Lead blocks trim a small submersible at the bow. They are slid on to a support one by one and then clamped by long studs, but the support must bear them alone while the studs are out.

Measured forward from the frame plate that the stack butts against:
- Up to eight blocks, each 150 wide, 50 thick and 230 high, 19.3 kg, then a 10 mm end plate.
- The support can be held at 0, and by a stirrup from 255 to 265 mm. The stirrup's opening is 156 mm wide, and its seat is cut to suit your thickness.
- Design for 2 g, in sea water.
- Make 8 a year.

Eight blocks and the end plate are 410 mm long, so the shelf is 410 mm too. It is 150 mm wide, like the lead, with 3 mm to spare on each side in the stirrup.

The worst place is over the stirrup, where 135 mm of loaded shelf hangs out in front. At 2 g the lead weighs 7.6 N per mm of length, which bends the plate there with 69 N m. A 6 mm plate sees 77 MPa; 4 mm would see 173 MPa, too near the yield of 316.

So the piece is a plain rectangle, laser-cut from 6 mm stainless. Flanges would stiffen it, but it doesn't need them, and they would stand in the way of the blocks.

The part in FreeCAD (millimetres):

```python
"""Trim shelf. The origin is in the middle of its underside; the frame plate is at y = 205, and forward is -y."""

import FreeCAD as App
import Part
from FreeCAD import Vector

TRIM = (150, 50, 230)
TRIM_SHELF = (TRIM[0], 410, 6)


def block(size, at=(0, 0, 0)):
    """A block that stands on a point."""
    corner = Vector(at[0] - size[0] / 2, at[1] - size[1] / 2, at[2])
    return Part.makeBox(size[0], size[1], size[2], corner)


shelf = block(TRIM_SHELF)

result = shelf
Part.show(result)
```
